Two earth contacts in a double socket must be joined to each other and to one earth terminal midway between them. The contacts are flat strips 3.7 wide that cross the box at y = ±27.5, their tops level with the terminal's seat, where an M3 screw at (0, 0) enters a nut below, between cheeks 8.4 apart in y; pin collars of 9.8 diameter stand in the way at (0, ±18), as do rivet heads of 5.5 at (0, ±27.5), and live terminals at (14, -14) and (-14, 14) must stay at least 3 mm away. The link carries the fault current of a circuit in 2.5 mm² wire behind a 16 A breaker, does not flex in use, and is needed 200,000 times a year.

Nothing here has to spring, so ordinary brass (C260) does the job and conducts better than a spring bronze. All the contact surfaces are level, so the link stays flat: 0.7 strip, pierced and blanked, with no bends.

A straight link would run into the collars. This one leaves the terminal sideways, between the cheeks, and runs along x = -7.5 to one contact and x = 7.5 to the other. It clears the collars by 0.35, and each arm takes the side away from the live terminal in its half of the box.

The arms are 4.5 wide, 3.2 mm². That is more than the wire, but brass conducts only 28% as well as copper, so they match just 0.9 mm² of it and warm more than the wire in a fault. A 16 A breaker of the usual 6 kA class lets through at most about 42,000 A²s. With 0.000062 Ω mm and 0.0032 J/(mm³ K) for brass, that warms the arms by 42,000 × 0.000062 / (3.15² × 0.0032) = 82 K, or about 90 K as their resistance rises with the heat, which they bear. They end flush with the far edges of the contact strips and lie across their full width, which gives room for a spot weld. The middle widens to an 8 mm square pad with a 3.2 hole, so that a conductor can be clamped at each side of the screw.

The model, in FreeCAD:

```python
"""Earth link."""

import FreeCAD as App
import Part
from FreeCAD import Vector

PITCH = 55
CLEAR = 3.2
PAD = 8
PAD_R = 0.8
CONTACT_T = 0.7
BOW_T = CONTACT_T
BOW_W = 3.7
LINK_T = BOW_T
LINK_W = 4.5
LINK_X = 7.5

END_Y = (PITCH + BOW_W) / 2
HALF_W = LINK_W / 2
OUTER_R = LINK_W + PAD_R

pad = Part.makeBox(PAD, PAD, LINK_T, Vector(-PAD / 2, -PAD / 2, 0))
pad = pad.makeFillet(
    PAD_R,
    [e for e in pad.Edges if abs(e.tangentAt(e.FirstParameter).z) > 0.99],
)

# The inner and outer arcs of each bend share a centre
bend_x = LINK_X - HALF_W - PAD_R
bend_y = HALF_W + PAD_R
left_bend = Vector(-bend_x, -bend_y, 0)
right_bend = Vector(bend_x, bend_y, 0)
up = Vector(0, 0, 1)

left_leg = Part.makePolygon([
    Vector(-LINK_X - HALF_W, -bend_y, 0),
    Vector(-LINK_X - HALF_W, -END_Y, 0),
    Vector(-LINK_X + HALF_W, -END_Y, 0),
    Vector(-LINK_X + HALF_W, -bend_y, 0),
])
right_leg = Part.makePolygon([
    Vector(LINK_X + HALF_W, bend_y, 0),
    Vector(LINK_X + HALF_W, END_Y, 0),
    Vector(LINK_X - HALF_W, END_Y, 0),
    Vector(LINK_X - HALF_W, bend_y, 0),
])

outline = Part.Wire(
    left_leg.Edges
    + [
        Part.makeCircle(PAD_R, left_bend, up, 90, 180),
        Part.makeLine(Vector(-bend_x, -HALF_W, 0), Vector(bend_x, -HALF_W, 0)),
        Part.makeCircle(OUTER_R, right_bend, up, 270, 360),
    ]
    + right_leg.Edges
    + [
        Part.makeCircle(PAD_R, right_bend, up, 270, 360),
        Part.makeLine(Vector(bend_x, HALF_W, 0), Vector(-bend_x, HALF_W, 0)),
        Part.makeCircle(OUTER_R, left_bend, up, 90, 180),
    ]
)

link = Part.Face(outline).extrude(Vector(0, 0, LINK_T))
link = link.fuse(pad).removeSplitter()
link = link.cut(Part.makeCylinder(CLEAR / 2, LINK_T + 2, Vector(0, 0, -1)))

result = link
Part.show(result)
```
